A toy robot's head carries a round ear on each side. This is the ring of the right one, which frames a domed cap.

What it must suit:
- The head's seat: flat, 36.6 mm across, with two 2.5 mm holes through its 1.3 mm wall, 16.1 mm ahead of and behind the centre. It is partly sunk in the head's side: the skin round it stands about 2 mm above the seat at the top and 6 mm at the front.
- The cap: a round skirt 26.5 mm across, whose lower edge stands 5.5 mm above the seat.
- It is handled by children from three years up, so it must not work loose or show a sharp edge.
- The ring stays on for the toy's life. It is seen from all sides, and its underside is hidden.
- 200,000 a year, indoor use.

The ring is a hollow moulding, 36 mm across and 8.5 high. A solid one would sink visibly on its show face. It is ABS, which bonds with solvent to a seat and cap of the same plastic.

Two 2.4 mm pegs fit the head's holes with 0.1 mm of play. They reach 2.3 mm below the seat, through the wall, and have a lead-in at the tip. They locate the ring and stop it turning while the bond sets. Each grows from a slightly thicker post inside the hollow, 2.6 mm across at its root, and the wall round the cap is 0.9 mm thick. This leaves 0.6 to 0.7 mm between them for the mould's steel, in a slit 2.4 mm deep. A 2.9 mm post beside a 1.2 mm wall would leave only 0.05 to 0.18 mm, and steel can't stand in so thin a slit.

The cap drops into a 26.6 mm opening and rests on an inward shelf 5.5 mm up, so its edge is sunk and a fingernail finds little to pull on. The outer top edge is rounded to 0.8 mm.

At the top a small tab, 6.9 mm wide, stands about 3.4 mm out from the rim, with its underside 3 mm above the seat. Its two outer corners are rounded to 1 mm and its free edges, upper and lower, to 0.5 mm. A square tab would miss the need for no sharp edge: if the mould parted at its underside, its lower edge would be an 82 degree corner on the parting line, where flash forms. The mould parts in one plane, 3.5 mm above the seat, where the tab's lower rounding is widest, and the outer wall drafts both ways from there.

The model, in build123d:

```python
"""Ear ring right. The head's seat is at Z = 0; on the head, +Z points outward, +Y up and +X ahead."""

import math
from build123d import *

X = Vector(1, 0, 0)
Z = Vector(0, 0, 1)
EAR_R = 18
EAR_H = 8.5
EAR_PART = 3.5
CAP_R = 13.3
EAR_PEG_R = 16.1
EAR_PEG_D = 2.4


def tan(a):
    return math.tan(math.radians(a))


def peg(at, way, d, length, draft=0.6):
    """A boss, pin or hole that starts with diameter d and narrows along way (a negative draft widens it)."""
    plane = Plane(Vector(at), z_dir=way)
    return Solid.make_cone(d / 2, d / 2 - length * tan(draft), length, plane) if draft else Solid.make_cylinder(d / 2, length, plane)


def rib(at, way, across, w, h, length, draft=0.6):
    """A rib or pocket, w along across by h, that narrows along way."""
    less, side = length * tan(draft), across.cross(way)
    corner = Vector(at) - across * (w / 2) - side * (h / 2)
    return Solid.make_wedge(w, length, h, less, less, w - less, h - less, Plane(corner, x_dir=across, z_dir=side))  # true planes, which take a fillet well


def turned(points):
    """A body of revolution about Z from (radius, z) corners."""
    return Solid.revolve(Face(Wire.make_polygon([(r, 0, z) for r, z in points])), 360, Axis.Z)


def nosed(at, way, d, length, draft=0.0):
    """A peg with a lead-in at its tip."""
    tip, r = length - 0.3, d / 2 - length * tan(draft)
    return Plane(Vector(at), z_dir=way) * turned([(0, 0), (d / 2, 0), (r, tip), (r - 0.3, length), (0, length)])


def ear_ring():
    with BuildPart() as part:
        with BuildSketch(Plane.XZ) as section:
            Polygon((EAR_R - 1.6, 0), (EAR_R - 0.1, 0), (EAR_R, EAR_PART), (EAR_R - 0.3, EAR_H - 1), (CAP_R + 1.5, EAR_H), (CAP_R + 0.03, EAR_H), (CAP_R, EAR_H - 3),
                    (CAP_R - 1.2, EAR_H - 3), (CAP_R - 1.2, EAR_H - 4.2), (CAP_R + 0.85, EAR_H - 4.2), (CAP_R + 0.9, EAR_H - 1.8), (EAR_R - 1.8, EAR_H - 2.1), align=None)
            fillet(section.vertices().filter_by(lambda v: v.X > EAR_R - 1 and v.Y > EAR_PART + 1), 0.8)
        revolve(axis=Axis.Z)
        for way in (1, -1):  # the posts leave 0.6 for the mould's steel beside the wall round the cap
            add([peg((way * EAR_PEG_R, 0, EAR_H - 1.5), -Z, EAR_PEG_D + 0.2, EAR_H - 1.6), nosed((way * EAR_PEG_R, 0, 0.2), -Z, EAR_PEG_D, 2.5)])
    return part.part


with BuildPart() as tab:  # its lower rounding is widest at the parting line; the end inside the rim stays square
    add(rib((0, EAR_R + 1.2, EAR_PART - 0.5), Z, X, 7, 4.6, 1.8, 8))
    fillet(tab.edges().group_by(Axis.Z)[1].filter_by(lambda edge: edge.center().Y > EAR_R), 1)
    for level in (0, -1):
        fillet(tab.edges().group_by(Axis.Z)[level].filter_by(lambda edge: edge.center().Y > EAR_R), 0.5)

with BuildPart() as part:
    add(ear_ring())
    add(tab.part)

result = part.part
```
